A slipper clutch's spring and nut stick out of the back of a model crawler's gearbox and turn at up to 12,000 rpm. Design the cover that keeps leads, stones and fingers off them, for 4,000 cars a year used outdoors. Measure from the gearbox's round rear face, 38 mm across, on the clutch's axis: x to the rear, y right, z up. The clutch parts are up to 9 mm across and end at x = 17; a battery tray stands at x = 23. The tray's front is open above its floor, whose top is at z = -5.8, so a socket can pass once the battery is out. The face has two holes for M3 thread-forming screws, 8 mm deep, at y = 11.7, z = 4.3 and at y = -11.7, z = -4.3. A shift arm leaves to the right between z = -10 and -2. It lies at x = 5.1 to 11 and moves 5 mm toward the gearbox. Staff must reach the clutch's nut with a 7 mm socket, 10.5 mm across outside, with the cover in place.

It carries no drive load, only knocks, so a moulded cup of glass-filled nylon will do. It is 20 mm long: the inside ends at x = 18, 1 mm clear of the shaft, the floor is 2 mm thick, and 3 mm remain to the battery tray. The wall is 3 mm at the gearbox, where the cup is 38.6 mm across, and about 2 mm further back.

The shift arm needs a way out. A notch 11 mm high and 12 mm deep runs in from the open edge, so the mould's core forms it without a slide. It covers the arm's whole stroke. The price is that splashes can get in. So can stones up to about 6 mm, past the arm, and those must not reach the clutch. A screen moulded inside therefore parts the arm from the clutch. It runs from the cup's underside up to the right-hand screw post, and from the floor to 0.5 mm short of the gearbox. It is 1.5 mm thick at the floor and 1 mm at its free edge, and the core forms it too. It passes 0.7 mm from the arm and 6.2 mm from the clutch's axis, so the socket still has room. A stone that lodges beside the arm can still block the shift until it is picked out.

Two posts 8.4 mm across stand inside. Their screw heads sit at the bottom of 6 mm wells, only 7.4 mm from the gearbox, so M3 x 14 screws reach 6.6 mm into it. An 11 mm hole in the floor lets the socket through to the nut. Left open, it would also let in a finger or a lead, so a rubber blanking plug must close it whenever the car runs. The plug's rim stands 1.1 mm out and leaves 1.9 mm to the battery tray.

The model, in CadQuery, shows the cover without the plug, which is bought:

```python
"""Gear cap. The axes point as in the brief, but the gearbox's face lies at x = -8 and the clutch's axis at z = 134."""

import cadquery as cq
from math import cos, radians, sin, tan

DRAFT = 0.75
CLEAR = {2: 2.2, 2.5: 2.7, 3: 3.2}
SIDES = (-1, 1)
MOTOR_Z = 134
CASE_END = -8
CAP_END = 12
SLIPPER_HOLE = 11
SHIFT_STROKE = 5
SHIFT_ROD = (11, 127)
MOTOR_PITCH, MOTOR_TURN = 25, 20  # the distance between the cap's two screws, and their line's tilt from level in degrees
MOTOR_SCREWS = [(s * MOTOR_PITCH / 2 * cos(radians(MOTOR_TURN)), MOTOR_Z + s * MOTOR_PITCH / 2 * sin(radians(MOTOR_TURN))) for s in SIDES]
CAP_SCREWS = MOTOR_SCREWS


def outward(x):
    """A workplane across x that faces the cap's end. Its points are (y, z)."""
    return cq.Workplane("YZ", origin=(x, 0, 0))


def inward(x):
    """A workplane across x that faces the gearbox. Its points are (z, y)."""
    return cq.Workplane("ZY", origin=(x, 0, 0))


def swap(points):
    return [(z, y) for y, z in points]


SHIFT_ARM_X = (CASE_END + SHIFT_STROKE + 0.1, CASE_END + SHIFT_STROKE + 6)
CAP_SEAT = CASE_END + 7.4
CAP_SCREEN = [(3.5, MOTOR_Z - 16.5), (5, MOTOR_Z - 16.5), (8.8, MOTOR_Z + 6), (7.3, MOTOR_Z + 6)]  # between the clutch and the shift arm, from the cup's wall to a screw post


def cap_notch():
    y, z = SHIFT_ROD
    return (
        outward(CASE_END)
        .moveTo(y - 2, z - 4.5)
        .rect(25 - (y - 2), 11, centered=False)
        .extrude(SHIFT_ARM_X[1] + 1 - CASE_END, taper=4)
    )


def make_gear_cap():
    band = CASE_END + 7
    floor = CAP_END - 2
    slope = tan(radians(DRAFT))

    cap = outward(CASE_END).moveTo(0, MOTOR_Z).circle(38.6 / 2).extrude(band - CASE_END, taper=DRAFT)
    cap = cap.union(outward(band).moveTo(0, MOTOR_Z).circle(36 / 2).extrude(CAP_END - band, taper=2))
    cap = cap.faces(">X").edges().fillet(2)

    grips = (
        cq.Workplane("YZ", origin=(band - 3, 0, MOTOR_Z))
        .polarArray((18.2 + 21) / 2, 90, 360, 10)
        .rect(21 - 18.2, 3)
        .extrude(3)
    )
    cap = cap.cut(grips)
    cap = cap.cut(outward(CASE_END).moveTo(0, MOTOR_Z).circle(32.6 / 2).extrude(floor - CASE_END, taper=2))

    posts = (
        inward(floor)
        .pushPoints(swap(CAP_SCREWS))
        .circle(8.4 / 2 + (floor - CAP_SEAT) * slope)
        .extrude(floor - CASE_END, taper=DRAFT)
    )
    cap = cap.union(posts)
    screen = inward(floor).polyline(swap(CAP_SCREEN)).close().extrude(floor - (CASE_END + 0.5), taper=DRAFT)
    cap = cap.union(screen)  # stops stones that come in past the arm

    recesses = (
        inward(CAP_END)
        .pushPoints(swap(CAP_SCREWS))
        .circle(6 / 2 + (CAP_END - CAP_SEAT) * slope)
        .extrude(CAP_END - CAP_SEAT, taper=DRAFT)
    )
    cap = cap.cut(recesses)
    cap = cap.cut(outward(CASE_END).pushPoints(CAP_SCREWS).circle(CLEAR[3] / 2).extrude(CAP_SEAT - CASE_END))
    cap = cap.cut(outward(floor).moveTo(0, MOTOR_Z).circle(SLIPPER_HOLE / 2).extrude(CAP_END - floor))
    return cap.cut(cap_notch())


result = make_gear_cap()
```
